Two of these folding arms go in each drone, one front and one rear: 400,000 a year. Datum, mm: hinge axis, z = 0 at the arm's underside, x outward.

- Motor: axis (85, 8), 16 mm base at z = 3.9, three M1.6 screws from below on a 10 mm circle. Its 18 mm bell starts at z = 7.2. Thrust 1.0 N, torque 13 mN m.
- Hinge: 5.3 mm post. The shell bears on the arm at z = 7. A 9.5 mm washer stack, z = −0.3 to 0.5, lifts it with 11 N. The lower shell stops the neck on its +y side when open and on its −y side when folded.
- Detent: a leaf spring, 3 high from z = −0.3, presses a 2 mm radius nose inward at 156° from x, about 8 from the axis. The arm must click open, and after turning clockwise 108° (front) or 120° (rear).
- Three 0.8 mm leads run from motor to hinge, unseen from above.
- Underside cover: screws at (8.4, 8.6), (62, 8). The rear one carries a foot under the motor. The front one carries a long leg, held by two more screws 6.4 from the motor axis, at ±60° from x.

Full thrust puts 1.0 N × 85 mm = 85 mN m on the hinge, and crashes do worse. Glass-filled nylon is over twice as stiff as ABS and moulds in one shot, detent included.

The beam is a trough open downward, 10 mm wide and 6.75 high, with 1.0 mm walls. The leads lie in it, hidden. At the hinge they pass between the ring and an inner sleeve round the post, and leave through a window in the ring.

The detent is a land on the ring, which has a 6 mm radius; the land is 0.5 mm high and then 0.3. It has three edges: one holds the arm open, one holds it after 108° and one after 120°. So the same moulding serves front and rear.

The motor sits in a 16.4 mm cup on a 1.2 mm floor, and the cup's rim ends 0.35 mm below the spinning bell. A recess 0.5 mm deep takes the washer stack.

The part in FreeCAD (millimetres):

```python
"""Arm B."""

import math
import FreeCAD as App
import Part
from FreeCAD import Vector

WALL = 1.2
THIN = 1.0                      # lids and ribs
DRAFT, BOSS_DRAFT, RIB_DRAFT = 1.5, 1, 0.6
LEAN = math.tan(math.radians(DRAFT))
SMALL_PILOT = 1.1
BOSS_D = 3.6
LEAD_IN = 0.3                   # chamfer of posts, spigots and bores
ARM_LENGTH, ARM_OFFSET, ARM_WIDTH, ARM_HEIGHT, ARM_WALL, ARM_BEVEL = 85, 8, 10, 7, 1.0, 0.6
ARM_GAP = 0.3                   # between an arm and each shell
SHIM_T, SHIM_D = 0.3, 9.5
WAVE_H = 0.5
WAVE_RECESS = WAVE_H + SHIM_T - ARM_GAP
RING_R = 6
SLEEVE_R = 3.85
POST_D = 5.4
POST_PLAY = 0.2
ARM_IN, ARM_OUT = ARM_OFFSET - ARM_WIDTH / 2, ARM_OFFSET + ARM_WIDTH / 2
NECK_IN, NECK_OUT = [(3, -2.5), (12.5, ARM_IN)], [(-3.4, 4.7), (7.2, ARM_OUT)]
FACET = [(24.4, ARM_IN + 0.8), (16.6, ARM_OUT - 0.6)]        # where the flat root ends
CROWN = [(ARM_IN - 0.3, 4.9), (ARM_IN + 1.3, 6.75), (ARM_OFFSET + 1.4, 6.75), (ARM_OUT + 0.3, 3.9)]
GUSSET = [(26, ARM_IN + 0.8), (13, 4.6), (7.5, 3.3), (4.5, 2.2)]      # inner face of the neck's thickened wall
LID_SCREWS = [(8.4, 8.6), (62, ARM_OFFSET)]
LID_SEAT = 1.4
LEG_SCREW_R, LEG_SCREW_ANGLES = 6.4, (60, -60)
CUP_D, CUP_BORE, CUP_H, MOTOR_SEAT = 18.8, 16.4, 6.85, 3.9
CAM_RISE = 0.5
CAM_H = 3.2
CAM_STEPS = [(165.6, 257.9, CAM_RISE), (257, 268.4, 0.3)]    # from, to, height: its three edges hold open, front folded and rear folded
MOUNT_R, MOUNT_ANGLES = 5, (0, 120, 240)                     # 3 x M1.6 on a 10 mm circle


def polar(r, angle, centre=(0, 0)):
    return (centre[0] + r * math.cos(math.radians(angle)), centre[1] + r * math.sin(math.radians(angle)))


def outline(corners, inset=0.0, z=0.0, eased=False):
    """A closed wire through corners (x, y, radius), moved inward by inset. eased: each radius is the length of a soft blend instead."""
    if sum(a[0] * b[1] - a[1] * b[0] for a, b in zip(corners, [*corners[1:], corners[0]])) < 0:
        corners = corners[::-1]
    given, count, moved, edges = [Vector(c[0], c[1], z) for c in corners], len(corners), [], []
    for i, p in enumerate(given):
        u, v = (p - given[i - 1]).normalize(), (given[(i + 1) % count] - p).normalize()
        half = math.atan2(u.cross(v).z, u.dot(v)) / 2
        r = corners[i][2] if len(corners[i]) > 2 else 0
        back = r - inset * math.tan(half) if eased else (r - math.copysign(1, half) * inset) * abs(math.tan(half))
        back = max(back, 0.15 if eased else 0.1 * abs(math.tan(half))) if r else 0
        inward = Vector(-u.y - v.y, u.x + v.x, 0).normalize()
        moved.append((p + inward * (inset / math.cos(half)), u, v, half, back))
    ends = []
    for i, (p, u, v, half, back) in enumerate(moved):
        fit = [1, 1]
        if eased and back:
            fit = [min(1, 0.9 * (n[0] - p).Length / (back + n[4])) for n in (moved[i - 1], moved[(i + 1) % count])]
        ends.append((p - u * (back * fit[0]), p, p + v * (back * fit[1]), half, back))
    for i, (a, p, b, half, back) in enumerate(ends):
        if back and eased:
            curve = Part.BezierCurve()
            curve.setPoles([a, p, b])
            edges.append(curve.toShape())
        elif back:
            middle = p + ((a + b) * 0.5 - p) * (1 / (1 + math.cos(half)))
            edges.append(Part.Arc(a, middle, b).toShape())
        edges.append(Part.LineSegment(b, ends[(i + 1) % count][0]).toShape())
    return Part.Wire(edges)


def prism(corners, z0, z1, draft, inset=0.0):
    """The outline at z0, narrowing toward z1 by the draft; a negative draft widens it."""
    far = inset + abs(z1 - z0) * math.tan(math.radians(draft))
    return Part.makeLoft([outline(corners, inset, z0), outline(corners, far, z1)], True, True)


def peg(at, d, z0, z1, draft=0.0, seam=0):
    """A round of diameter d at z0, narrowing toward z1 by the draft. seam: the angle at which its face closes."""
    base, way, h = Vector(at[0], at[1], z0), Vector(0, 0, z1 - z0), abs(z1 - z0)
    if draft:
        body = Part.makeCone(d / 2, d / 2 - h * math.tan(math.radians(draft)), h, base, way)
    else:
        body = Part.makeCylinder(d / 2, h, base, way)
    return body.rotated(base, Vector(0, 0, 1), seam) if seam else body


def across(corners, x0, x1, inset=0.0, eased=False):
    """A side view (y, z) drawn out along x."""
    body = Part.Face(outline(corners, inset, 0, eased)).extrude(Vector(0, 0, x1 - x0))
    body.Placement = App.Placement(Vector(x0, 0, 0), App.Rotation(Vector(1, 1, 1), 120))
    return body


def mouth(at, d, face, way, lead=LEAD_IN):
    """The chamfer of a hole that leads from the face up (1) or down (-1)."""
    return peg(at, d + 2 * lead + 0.2, face - way * 0.1, face + way * (lead + 0.1), 45)


def boss(at, tip, root):
    return peg(at, BOSS_D, tip, root, -BOSS_DRAFT, seam=165)


def arm_plan():
    return [NECK_IN[0], (*NECK_IN[1], 3), (ARM_LENGTH - 6, ARM_IN), (ARM_LENGTH - 6, ARM_OUT), (*NECK_OUT[1], 9), NECK_OUT[0]]


def arm_form(inset):
    """Ring, neck and beam of arm B, or the channel inside them."""
    low = -1 if inset else 0
    (xa, ya), (xb, yb) = FACET
    along = Vector(xb - xa, yb - ya, 0).normalize()
    above = Part.makeBox(160, 160, 80, Vector(-80, -80, 0))
    above.Placement = App.Placement(Vector(xa, ya, ARM_HEIGHT - inset),
                                    App.Rotation(Vector(0, 0, 1), Vector(along.y * 0.6, -along.x * 0.6, 1)))
    roof = Part.makeBox(50, 30, ARM_HEIGHT - inset + 2, Vector(-10, -10, -2)).cut(above)
    roof = roof.fuse(across([(ARM_IN - 3, -3), (ARM_IN - 3, 0), CROWN[0], (*CROWN[1], 1.6), (*CROWN[2], 3), CROWN[3], (ARM_OUT + 3, 1), (ARM_OUT + 3, -3)], 14, ARM_LENGTH, inset, eased=True))
    roof = roof.removeSplitter()
    if inset:
        form = prism(arm_plan(), low, ARM_HEIGHT + 1, DRAFT, inset + low * LEAN)
    else:  # the edges of the flat root are bevelled
        edge = ARM_HEIGHT - ARM_BEVEL
        form = Part.makeLoft([outline(arm_plan(), d, z) for z, d in ((0, 0), (edge, edge * LEAN), (edge + 1, edge * LEAN + 1))], True, True)
    form = form.fuse(peg((0, 0), 2 * (RING_R - inset - low * LEAN / 2), low, ARM_HEIGHT + 1, DRAFT / 2, seam=45)).removeSplitter()
    return form.common(roof).removeSplitter()


def cup_pocket():
    return peg((ARM_LENGTH, ARM_OFFSET), CUP_BORE, MOTOR_SEAT, CUP_H + 1, -RIB_DRAFT)


def cup_underside():
    return peg((ARM_LENGTH, ARM_OFFSET), CUP_D - 2 * THIN, -1, MOTOR_SEAT - WALL, RIB_DRAFT, seam=180)


def cup_window():
    x0, x1, y0, y1 = ARM_LENGTH - 11.5, ARM_LENGTH - 7.4, ARM_OFFSET - 2.2, ARM_OFFSET + 1.8
    return prism([(x0, y0), (x1, y0), (x1, y1), (x0, y1)], -1, 5.5, 2)


def ring_window():
    return prism([polar(SLEEVE_R + 0.5, 190), polar(8, 188), polar(8, 236), polar(SLEEVE_R + 0.5, 234)], CAM_H, ARM_HEIGHT + 1, -2)


def motor_holes():
    return [polar(MOUNT_R, a, (ARM_LENGTH, ARM_OFFSET)) for a in MOUNT_ANGLES]


def leg_screws():
    return [polar(LEG_SCREW_R, a, (ARM_LENGTH, ARM_OFFSET)) for a in LEG_SCREW_ANGLES]


def land(rise, start, end):
    """A step of the detent on the ring. Its top is chamfered, so that the spring's nose slides down on to it."""
    top = CAM_H - 0.3
    points = [(RING_R - 1, 0), (RING_R + rise, 0), (RING_R + rise, top - 2 * rise), (RING_R - 0.15, top + 0.3), (RING_R - 1, top + 0.3)]
    section = Part.Face(Part.makePolygon([Vector(x, 0, z) for x, z in [*points, points[0]]]))
    return section.revolve(Vector(0, 0, 0), Vector(0, 0, 1), end - start).rotated(Vector(0, 0, 0), Vector(0, 0, 1), start)


def make_arm_b():
    motor, root_screw = (ARM_LENGTH, ARM_OFFSET), LID_SCREWS[0]
    core = arm_form(THIN / 2)
    arm = arm_form(0).fuse(peg(motor, CUP_D, 0, CUP_H, RIB_DRAFT)).removeSplitter()
    arm = arm.fuse([land(rise, start, end) for start, end, rise in CAM_STEPS]).removeSplitter()
    channel = arm_form(ARM_WALL).cut(peg(motor, CUP_D - 0.1, MOTOR_SEAT - WALL, 9))
    arm = arm.cut([channel, cup_underside(), cup_pocket(), cup_window()]).removeSplitter()
    arm = arm.fuse(peg((0, 0), 2 * SLEEVE_R, 0, ARM_HEIGHT - 0.5, -RIB_DRAFT)).removeSplitter()
    # where no lead runs, webs tie the sleeve to the ring and the neck, and the screw boss to the wall that meets the stop
    web = prism([(0, 0), polar(8, 244), polar(8, 280), polar(8, 320), (GUSSET[0][0], 0), *GUSSET, polar(SLEEVE_R - 0.3, 28)], 0, ARM_HEIGHT, -RIB_DRAFT)
    arm = arm.fuse(web.common(core)).removeSplitter()
    web = prism([(root_screw[0], root_screw[1] - 0.7), (1, 9.9), (1, 11.3), (root_screw[0], root_screw[1] + 0.7)], LID_SEAT + THIN, ARM_HEIGHT, -RIB_DRAFT)
    arm = arm.fuse(web.common(core)).removeSplitter()
    arm = arm.fuse([boss(at, LID_SEAT + THIN, 7).common(core) for at in LID_SCREWS]).removeSplitter()
    for at, a in zip(leg_screws(), LEG_SCREW_ANGLES):  # bosses under the cup, on which foot or leg bears
        foot = prism([(-1.6, -1.6, 1.5), (2.3, -1.6), (2.3, 1.6), (-1.6, 1.6, 1.5)], THIN, MOTOR_SEAT - 0.5, -RIB_DRAFT)
        foot.Placement = App.Placement(Vector(at[0], at[1], 0), App.Rotation(Vector(0, 0, 1), a))
        arm = arm.fuse(foot).removeSplitter()
    arm = arm.cut([peg((0, 0), POST_D + POST_PLAY, 0, ARM_HEIGHT + 1, RIB_DRAFT), peg((0, 0), SHIM_D + 0.7, -1, WAVE_RECESS, seam=45),
                   mouth((0, 0), POST_D + POST_PLAY, WAVE_RECESS, 1, 0.2), mouth((0, 0), POST_D, ARM_HEIGHT, -1), ring_window()]).removeSplitter()
    arm = arm.cut([peg(root_screw, SMALL_PILOT, 1, ARM_HEIGHT + 1), peg(root_screw, 1.5, ARM_HEIGHT - 0.4, ARM_HEIGHT + 1),
                   peg(LID_SCREWS[1], SMALL_PILOT, LID_SEAT + THIN - 0.1, LID_SEAT + THIN + 3.5)])
    arm = arm.cut([peg(motor, 5.2, 1, 5), *[peg(at, 1.8, 1, 5) for at in motor_holes()], *[peg(at, SMALL_PILOT, 0, 5) for at in leg_screws()]])
    return arm.removeSplitter()


result = make_arm_b()
Part.show(result)
```
